Under the outer end of a swing arm, a sloping brace has to hand its push on to the arm and to the elbow's hinge sleeve. Design the piece between them. Datum: the elbow's upright axis and the arm's flat underside, which is 60 wide. The sleeve is 65 across and ends 40 below the underside. The brace is box section, 40 x 40, and climbs toward the elbow at 10 degrees; its centre line reaches 20 below the underside at 250 from the axis. It pushes with 14 kN. A small brake bracket will stand on your part's lower face, 56.5 from the axis, and needs a flat there. Everything is joined permanently; 120 a year.

The brace arrives as 40 x 40 box section, so I carry on with the same section, level and tight under the arm. Its long upper edges give weld length to pass the push into the arm, and its lower face is flush with the sleeve's end and flat for the brake bracket.

With a 4 mm wall the section is about 550 mm², and 14 kN presses it with 25 MPa. It is S355, which welds well to its neighbours.

At the brace the tube is sawn at 5 degrees, half the slope, so both cut faces have the same outline and meet all round. At the other end it is hollowed to the sleeve's 65 mm circle, and the weld holds the sleeve's lowest 40 mm. On the centre line it is 217 long, short enough for any machine in the shop.

The model, in CadQuery:

```python
"""Under tube. The origin is on its centre line where the brace meets it, 250 from the elbow's axis and 20 below the arm's underside; x runs toward the elbow and z up."""

import math
import cadquery as cq


def sin(a):
    return math.sin(math.radians(a))


def cos(a):
    return math.cos(math.radians(a))


A2_SLEEVE = 65
ARM_L = 1870
LIGHT_TUBE = (40, 40, 4)
UNDER_COPE = 27
KNEE_X, BRACE_SLOPE = 1620, 10


def box_tube(width, height, wall, length, x=0):
    section = cq.Workplane("YZ", origin=(x, 0, 0))
    outer = section.rect(width, height).extrude(length).edges("|X").fillet(1.5 * wall)
    inner = (
        section.rect(width - 2 * wall, height - 2 * wall)
        .extrude(length)
        .edges("|X")
        .fillet(0.5 * wall)
    )
    return outer.cut(inner)


def slanted(x, angle):
    """The plane of a tube's sawn end: through x on its axis, its top edge further on by the angle."""
    return cq.Plane(origin=(x, 0, 0), xDir=(0, 1, 0), normal=(cos(angle), 0, -sin(angle)))


tube = box_tube(*LIGHT_TUBE, ARM_L - KNEE_X - UNDER_COPE + LIGHT_TUBE[1], x=-LIGHT_TUBE[1])

sawn_off = (
    cq.Workplane(slanted(0, -BRACE_SLOPE / 2))
    .rect(2 * LIGHT_TUBE[0], 2 * LIGHT_TUBE[1])
    .extrude(-2 * LIGHT_TUBE[1])
)
sleeve = (
    cq.Workplane("XY", origin=(ARM_L - KNEE_X, 0, 0))
    .circle(A2_SLEEVE / 2)
    .extrude(LIGHT_TUBE[1], both=True)
)

result = tube.cut(sawn_off).cut(sleeve)
```
